Four spring wipers pass current to slip rings in a wind turbine's head. One insulating holder must carry them and steady the generator's leads. Its datum is the plane of two ledges in the head, midway between their M5 threads, which lie 52 mm to each side.

- Wipers: 9 mm wide strips, flat on the ring side of the datum plane, at heights of -25.5, -8.5, +8.5 and +25.5 mm. They must stay square.
- At each, a brass bush, 10 mm across, runs 8 mm out from the plane. An M5 bolt clamps wiper and cable lug to its ends and stands out 19.3 mm. Its head needs room for a socket.
- A turned lug must not reach its neighbour, at about 57 V.
- The leads need two tying points, 43 mm from the rotor's axis, at 35° to each side of upright. That axis is 19.5 mm above the datum.
- Room: 65 mm round the rotor's axis, down to a floor at -40 mm.
- 1,500 a year; flame-retardant.

Insulation, guides and lead support fit in one moulding, so I mould it in PBT with 30% glass, grade V0. The four brass bushes are laid in the mould.

The plate is 4 mm thick and the bushes are 8 mm long, so each bush stands 4 mm proud. Wiper and lug are clamped on brass alone, and creeping plastic can't loosen the joint.

Five barriers, 40 mm long, stand between and beside the terminals. They rise 16 mm from the plate, to 20 mm above the datum, and so top the bolts' ends by 0.7 mm. A lug that turns meets a barrier first.

On the other side, ribs 3 mm high leave each 9 mm wiper a channel of 9.2 mm. They stop 9 mm short of the bolt's axis on both sides, which leaves 18 mm for the socket.

An arch 8 mm wide runs round the rotor's axis at radius 43 mm. The leads are tied to it and so keep clear of the rings. Walls have 1° of draft.

CAD program (CadQuery, mm):

```python
"""Wiper holder."""

import math
import cadquery as cq

DRAFT = 1
YAW_TOP_H = -40
PHASES = 3
RING_L = 10
RING_GAP = 7
RING_PITCH = RING_L + RING_GAP
RING_HS = [YAW_TOP_H + RING_GAP + RING_L / 2 + k * RING_PITCH for k in range(PHASES)]
EARTH_RING_H = YAW_TOP_H - RING_L
WIPER_HS = [*RING_HS, EARTH_RING_H + RING_L / 2]
WIPERS = len(WIPER_HS)
WIPER_W = 9
HOLDER_T = 4
HOLDER_W = 40
HOLDER_L = 74
HOLDER_SPAN = 104
HOLDER_H = sum(WIPER_HS) / WIPERS
HOLDER_EAR, HOLDER_MARGIN, HOLDER_CORNER = 7, 4, 6
BARRIER_T, BARRIER_RISE, BARRIER_ROOT_R = 2.4, 16, 1  # they stand above the bolts' ends
ARCH_R = 43
ARCH_W = 8
ARCH_ARC = 195
TERMINAL_BUSH_D = 10
GUIDE_L, GUIDE_T, GUIDE_RISE, GUIDE_SPAN, GUIDE_PLAY = 10, 2, 3, 28, 0.2
CLEARANCE = {4: 4.5, 5: 5.5, 6: 6.6, 8: 8.5, 10: 11}


ear, side = HOLDER_SPAN / 2 + HOLDER_EAR, HOLDER_W / 2 + HOLDER_MARGIN
corners = [(ear, HOLDER_EAR), (side, HOLDER_L / 2), (-side, HOLDER_L / 2), (-ear, HOLDER_EAR)]
corners += [(u, -v) for u, v in reversed(corners)]
plate = cq.Sketch().polygon(corners + corners[:1]).vertices().fillet(HOLDER_CORNER)
holder = cq.Workplane("XY").placeSketch(plate).extrude(HOLDER_T, taper=DRAFT)

inner, outer, lean = ARCH_R - ARCH_W / 2, ARCH_R + ARCH_W / 2, HOLDER_T * math.tan(math.radians(DRAFT))
arch = [(inner, 0), (outer, 0), (outer - lean, HOLDER_T), (inner + lean, HOLDER_T)]
section = cq.Sketch().polygon(arch + arch[:1]).vertices(">Y").fillet(BARRIER_ROOT_R)
holder = holder.union(
    cq.Workplane("XZ")
    .placeSketch(section)
    .revolve(ARCH_ARC, (0, 0, 0), (0, 1, 0))
    .rotate((0, 0, 0), (0, 0, 1), 90 - ARCH_ARC / 2)
    .translate((0, -HOLDER_H, 0))
)

# Barriers between the terminals
barriers = (
    cq.Workplane("XY", origin=(0, 0, HOLDER_T))
    .rarray(1, RING_PITCH, 1, WIPERS + 1)
    .rect(HOLDER_W, BARRIER_T)
    .extrude(BARRIER_RISE, taper=DRAFT)
)
reach_x, reach_y = HOLDER_W / 2 + 0.5, WIPERS * RING_PITCH / 2 + BARRIER_T / 2 + 0.5
holder = (
    holder.union(barriers)
    .edges(cq.selectors.BoxSelector((-reach_x, -reach_y, HOLDER_T - 0.1), (reach_x, reach_y, HOLDER_T + 0.1)))
    .fillet(BARRIER_ROOT_R)
)

# Ribs that keep each wiper square, with room for a socket between them
guide_y = (WIPER_W + GUIDE_PLAY + GUIDE_T) / 2
guides = (
    cq.Workplane("XY")
    .pushPoints([
        (x, h - HOLDER_H + y)
        for h in WIPER_HS
        for x in (-GUIDE_SPAN / 2, GUIDE_SPAN / 2)
        for y in (-guide_y, guide_y)
    ])
    .rect(GUIDE_L, GUIDE_T)
    .extrude(GUIDE_RISE, taper=DRAFT)
    .rotate((0, 0, 0), (1, 0, 0), 180)
)
holder = (
    holder.union(guides)
    .edges(cq.selectors.BoxSelector((-reach_x, -reach_y, -0.1), (reach_x, reach_y, 0.1)))
    .filter(lambda e: min(abs(HOLDER_H + e.Center().y - h) for h in WIPER_HS) > WIPER_W / 2 + GUIDE_PLAY)
    .fillet(BARRIER_ROOT_R)
)

top = cq.Workplane("XY", origin=(0, 0, HOLDER_T))
holder = holder.copyWorkplane(top).rarray(1, RING_PITCH, 1, WIPERS).hole(TERMINAL_BUSH_D)
holder = holder.copyWorkplane(top).rarray(HOLDER_SPAN, 1, 2, 1).hole(CLEARANCE[5])

result = holder
```
